The ladle of a foundry robot is tilted through an 08B-1 roller chain, and this sprocket, with 25 teeth to match the one at the far end, drives that chain from a turning tube of 60 mm outside diameter at 100 N m, peaking at 250. From the tube's end face, the chain's centre line lies 19 mm in, a parallel key 18 mm wide standing 2.2 mm proud runs from 2 to 42 mm, the tube enters an 80 mm bore of the separately turning arm at 30 mm, and another shaft's face begins at 47 mm; a bush flange of 54 mm diameter stands 3 mm out from the tube's end, with a separately turning part 0.5 mm beyond it. It must come off for service, and 40 a year are wanted.

At the peak the chain pulls 250 / 0.0507 = 4.9 kN, and the low key bears on the hub with 8,330 / (22 × 2.2) = 172 MPa. That calls for 42CrMo4. The blank is turned, the teeth are milled and the keyway is broached.

The hub is 46.5 mm long and 76 mm across, so it covers the whole key and still passes inside the chain and, with 2 mm all round, into the arm's bore. It ends 3 mm short of the next shaft.

A 2.5 mm lip in the bore stops on the tube's end, so the chain line needs no measuring. The lip's bore of 55 mm clears the bush flange, and the lip stays inside that flange's 3 mm. Two M6 set screws hold the sprocket against the tube and let it slide off again. The keyway's corners have a 0.5 mm radius.

The model, in CadQuery:

```python
"""Tube sprocket."""

import math
import cadquery as cq

RISE = 50
TIGHT = 0.02
KEYWAY_R = 0.5
TUBE_D = 60
TUBE_FRONT = -352
BLOCK_BACK = -300
CHAIN_08B1 = (12.7, 8.51, 7.75)
UPPER_TEETH = 25
UPPER_CHAIN_Y = -333


def polar(r, angle, center=(0, 0)):
    return center[0] + r * math.cos(math.radians(angle)), center[1] + r * math.sin(math.radians(angle))


def keyway_top(key):
    return key[0] / 2 - key[3] + key[2] + 0.3


def rounded_keyway(key, length):
    """For a hub that is hardened: sharp corners would crack in the quench."""
    top = keyway_top(key) + 0.2
    return cq.Workplane("XY").center(top / 2, 0).rect(top, key[1]).extrude(length).edges("|Z").fillet(KEYWAY_R)


TUBE_KEY = (TUBE_D, 18, 7, 4.8)
SHAFT_ZERO = BLOCK_BACK - 5


def chain_radius(chain, teeth):
    return chain[0] / 2 / math.sin(math.pi / teeth)


def sprocket_outline(chain, teeth, phase, z):
    """A roller's seat lies at the angle phase; each flank is the arc that the next roller swings along."""
    pitch, seat_r, r = chain[0], 0.505 * chain[1] + 0.03, chain_radius(chain, teeth)
    reach, step = pitch - seat_r, 360 / teeth
    swing = math.degrees(math.asin(0.4 * chain[1] / reach))
    start = polar(seat_r, phase + step / 2 + 90, polar(r, phase))
    outline = cq.Workplane("XY", origin=(0, 0, z)).moveTo(*start)
    for k in range(teeth):
        angle = phase + k * step
        way = angle + step / 2 + 90
        a, b = polar(r, angle), polar(r, angle + step)
        outline = (
            outline
            .threePointArc(polar(-reach, way + swing / 2, b), polar(-reach, way + swing, b))
            .lineTo(*polar(reach, way - swing, a))
            .threePointArc(polar(reach, way - swing / 2, a), polar(reach, way, a))
            .threePointArc(polar(r - seat_r, angle + step), polar(seat_r, way + step, b))
        )
    return outline.close()


def tooth_section(chain, teeth):
    """Width of a row, how far each side is relieved from the pitch circle outward, and the diameter that the teeth are milled from."""
    tips = chain_radius(chain, teeth) * math.cos(math.pi / teeth) + 0.4 * chain[1]
    return round(0.93 * chain[2], 1), round(0.13 * chain[0], 1), math.ceil(2 * tips + 0.5)


def sprocket_blank(chain, teeth, hub_d, front, back, bore, lip, lead=0.5):
    """As turned. The row of teeth is centred on z = 0."""
    width, relief, outside = tooth_section(chain, teeth)
    pitch_circle = round(2 * chain_radius(chain, teeth))
    hub_r, bore_r, lip_r = hub_d / 2, bore / 2, bore / 2 - lip
    return (
        cq.Workplane("XZ")
        .polyline([
            (lip_r + lead, front),
            (hub_r, front),
            (hub_r, -width / 2),
            (pitch_circle / 2, -width / 2),
            (outside / 2, -width / 2 + relief),
            (outside / 2, width / 2 - relief),
            (pitch_circle / 2, width / 2),
            (hub_r, width / 2),
            (hub_r, back),
            (bore_r + lead, back),
            (bore_r, back - lead),
            (bore_r, front + lip),
            (lip_r, front + lip),
            (lip_r, front + lead),
        ])
        .close()
        .revolve(360, (0, 0, 0), (0, 1, 0))
    )


HUB_D = 76
LIP = 2.5
SCREW_D = 6
SCREW_Z = -12

front = TUBE_FRONT - 2.5 - UPPER_CHAIN_Y
back = SHAFT_ZERO - 3 - UPPER_CHAIN_Y
length = back - front

sprocket = sprocket_blank(CHAIN_08B1, UPPER_TEETH, HUB_D, front, back, TUBE_D + TIGHT, LIP)
sprocket = sprocket.intersect(
    sprocket_outline(CHAIN_08B1, UPPER_TEETH, RISE - 90, front - 1).extrude(length + 2)
)
sprocket = sprocket.cut(rounded_keyway(TUBE_KEY, length).translate((0, 0, front)))
for angle in (-60, 60):
    place = cq.Plane(origin=(*polar(HUB_D / 2, angle), SCREW_Z), xDir=(0, 0, 1), normal=(*polar(1, angle), 0))
    sprocket = sprocket.cut(cq.Workplane(place).circle(SCREW_D / 2).extrude(-TUBE_D / 3))

result = sprocket
```
